Electrical separation is wanted between copper wire and the steel slots of a motor core.
- Slot: from radius 50.5, where it is 12.6 mm wide, to radius 70, where it is 23 mm wide. Corners have 1 mm radii, and a 4 mm mouth opens toward the bore.
- The core is 120 mm long. A plastic end piece, 3.3 mm thick and with the same slot opening, lies on each end.
- Wire is laid afterwards by a needle that passes through the mouth; as much of the slot as possible is for copper.
- After winding, a plastic wedge, 140 mm long, is pushed in along the slot. Its bar, 11 mm wide and 1 mm thick, lies on the insulation and shuts the mouth from inside.
- The winding is fed by a 400 V drive and runs near 125 °C. Resin fills it later.
- Twelve slots to a motor, 4,800 pieces a year.

Copper needs the space, so the insulation should be thin, tough and one piece. Polyester film, 0.25 mm thick, is cut on a steel-rule die and folded hot to the slot's shape, so that it stays open against the walls while the needle works.

It is 126.5 mm long and passes the core by 3.25 mm at each end. That covers the joint between steel and end piece, where wire could otherwise reach the core's edge, and still ends inside the 3.3 mm plastic.

The film is open for 4.5 mm at the mouth, 0.25 mm clear of the steel on each side, so the needle doesn't catch it. That leaves the steel lips bare; the wedge parts them from the copper, and overlaps the film by 3.25 mm on each side.

Polyester film is a 130 °C insulation. At 125 °C the margin is only 5 K, which the winding's temperature limit has to guard.

CAD program (CadQuery, mm):

```python
"""Slot liner."""

from math import cos, radians, tan
import cadquery as cq

TEETH, TOOTH_W = 12, 14
SLOT_IN = 50.5
SLOT_OUT = 70
SLOT_R = 1
TOOTH_PITCH = 360 / TEETH
HALF_PITCH = TOOTH_PITCH / 2
LINER_T, LINER_L, LINER_MOUTH = 0.25, 126.5, 4.5


def slot(inset=0):
    """The stator slot that lies along x."""
    half = lambda x: x * tan(radians(HALF_PITCH)) - (TOOTH_W / 2 + inset) / cos(radians(HALF_PITCH))
    near, far, radius = SLOT_IN + inset, SLOT_OUT - inset, SLOT_R - inset
    return (
        cq.Workplane("XY", origin=(0, 0, -LINER_L / 2))
        .polyline([(near, -half(near)), (far, -half(far)), (far, half(far)), (near, half(near))])
        .close()
        .extrude(LINER_L)
        .edges("|Z")
        .fillet(radius)
    )


mouth = cq.Workplane("XY", origin=(SLOT_IN, 0, 0)).box(LINER_MOUTH, LINER_MOUTH, LINER_L)

result = slot().cut(slot(LINER_T)).cut(mouth)
```
